A server power supply under 1 kg is drawn from its bay by this part, which must take an 80 N pull. The mains cord is tied to it with a 13 mm strap. It must also show the state of a green and amber LED to someone standing in the aisle.

It sits on a 0.8 mm steel panel. From its centre on the panel's face, 2.9 mm tapping screws come from behind at 13.5 mm above and below, reaching 8.7 mm past the face. The 3 mm LED comes through 7 mm above centre and reaches 3.4 mm past the face.

There is 4.7 mm of room on the inlet's side of the centre plane and 6 mm on the fan's side. The panel is 40 mm high. Nothing may stand more than 50 mm ahead of it, strap included. 200,000 a year.

Clear polycarbonate lets the handle itself be the lamp, so no separate light pipe is needed. It is injection moulded, parted on its centre plane with 1° of draft. A slide forms the three holes in its foot.

It is a loop 34 mm high, 8.5 mm wide and 35.5 mm long, with 7 mm bars. The opening, 20 mm high, takes one finger and leaves the front bar for the strap. With 80 N at mid-bar over a 27 mm span, the stress is about 540/62 = 9 MPa, low for polycarbonate.

The screw pilots are 2.4 mm wide and 9.5 mm deep. The LED's pocket, 3.1 mm wide and 9 mm deep, needs more material than the bar offers, so a boss fills the corner under the upper arm.

Both sides are fluted 2.2 mm deep to even out the wall. The flutes begin 10 mm from the panel, beyond the screw holes.

The part in FreeCAD (millimetres):

```python
"""Handle."""

import math

import FreeCAD as App
import Part
from FreeCAD import Vector

HANDLE_L = 35.5
HANDLE_H = 34
HANDLE_W = 8.5
BAR, HANDLE_R, DRAFT = 7, 6.5, 1
BOSS_Z, BOSS_L, BOSS_RAMP = 3.5, 12, 6.5  # the lamp's boss under the upper arm
FLUTE_X, FLUTE_RIM, FLUTE_DEPTH = 10, 1.8, 2.2  # sides cored to an even wall
HANDLE_SCREW_Z, PILOT, PILOT_DEPTH = (HANDLE_H - BAR) / 2, 2.4, 9.5
LAMP_Z = 7
LAMP_HOLE = 3.1
LAMP_DEPTH = 9


def outline(corners, y, inset=0):
    """Wire at y through anticlockwise (x, z, radius) corners, moved inwards by inset."""
    points = [Vector(x, y, z) for x, z, _ in corners]
    bends = []
    for i, (_, _, radius) in enumerate(corners):
        before = (points[i] - points[i - 1]).normalize()
        after = (points[(i + 1) % len(points)] - points[i]).normalize()
        n1 = before.cross(Vector(0, 1, 0))
        n2 = after.cross(Vector(0, 1, 0))
        corner = points[i] + (n1 + n2) * (inset / (1 + n1.dot(n2)))
        if radius == 0:
            bends.append((corner,))
            continue
        side = 1 if n1.dot(after) > 0 else -1  # -1 at a re-entrant corner
        r = radius - side * inset
        trim = r * math.tan(before.getAngle(after) / 2)
        start = corner - before * trim
        end = corner + after * trim
        centre = start + n1 * (side * r)
        middle = centre + (corner - centre).normalize() * r
        bends.append((start, middle, end))

    edges = []
    for i, bend in enumerate(bends):
        if len(bend) == 3:
            edges.append(Part.Arc(*bend).toShape())
        edges.append(Part.makeLine(bend[-1], bends[(i + 1) % len(bends)][0]))
    return Part.Wire(edges)


outer, inner = HANDLE_H / 2, HANDLE_H / 2 - BAR
loop = [
    (-2, -outer, 0),
    (HANDLE_L, -outer, HANDLE_R),
    (HANDLE_L, outer, HANDLE_R),
    (-2, outer, 0),
    (-2, BOSS_Z, 0),
    (BOSS_L, BOSS_Z, 2),
    (BOSS_L + BOSS_RAMP, inner, 2),
    (HANDLE_L - BAR, inner, 2),
    (HANDLE_L - BAR, -inner, 2),
    (-2, -inner, 0),
]
ramp_shift = FLUTE_RIM * math.tan(math.atan2(inner - BOSS_Z, BOSS_RAMP) / 2)
flute = [
    (FLUTE_X, -outer + FLUTE_RIM, 0.8),
    (HANDLE_L - FLUTE_RIM, -outer + FLUTE_RIM, HANDLE_R - FLUTE_RIM),
    (HANDLE_L - FLUTE_RIM, outer - FLUTE_RIM, HANDLE_R - FLUTE_RIM),
    (FLUTE_X, outer - FLUTE_RIM, 0.8),
    (FLUTE_X, BOSS_Z + FLUTE_RIM, 0.8),
    (BOSS_L - ramp_shift, BOSS_Z + FLUTE_RIM, 2 - FLUTE_RIM),
    (BOSS_L + BOSS_RAMP - ramp_shift, inner + FLUTE_RIM, 2 + FLUTE_RIM),
    (HANDLE_L - BAR + FLUTE_RIM, inner + FLUTE_RIM, 2 + FLUTE_RIM),
    (HANDLE_L - BAR + FLUTE_RIM, -inner - FLUTE_RIM, 2 + FLUTE_RIM),
    (FLUTE_X, -inner - FLUTE_RIM, 0.8),
]

floor_y = -HANDLE_W / 2 + FLUTE_DEPTH
pocket = Part.makeLoft(
    [outline(flute, -HANDLE_W / 2), outline(flute, floor_y, FLUTE_DEPTH * math.tan(math.radians(5)))],
    True,
    True,
)
handle = Part.makeLoft(
    [outline(loop, 0), outline(loop, -HANDLE_W / 2, HANDLE_W / 2 * math.tan(math.radians(DRAFT)))],
    True,
    True,
)
side_edges = [e for e in handle.Edges if e.BoundBox.YMax < -HANDLE_W / 2 + 0.05]
handle = handle.makeFillet(1.2, side_edges).cut(pocket)
floor_edges = [
    e for e in handle.Edges if e.BoundBox.YMin > floor_y - 0.05 and e.BoundBox.YMax < floor_y + 0.05
]
handle = handle.makeFillet(0.5, floor_edges)
handle = handle.fuse(handle.mirror(Vector(0, 0, 0), Vector(0, 1, 0)))
handle = handle.cut(Part.makeBox(BAR, 2 * HANDLE_W, 2 * HANDLE_H, Vector(-BAR, -HANDLE_W, -HANDLE_H)))

pilots = [
    Part.makeCylinder(PILOT / 2, PILOT_DEPTH, Vector(0, 0, z), Vector(1, 0, 0))
    for z in (-HANDLE_SCREW_Z, HANDLE_SCREW_Z)
]
lamp_hole = Part.makeCylinder(LAMP_HOLE / 2, LAMP_DEPTH, Vector(0, 0, LAMP_Z), Vector(1, 0, 0))

result = handle.cut(pilots[0]).cut(pilots[1]).cut(lamp_hole)
Part.show(result)
```
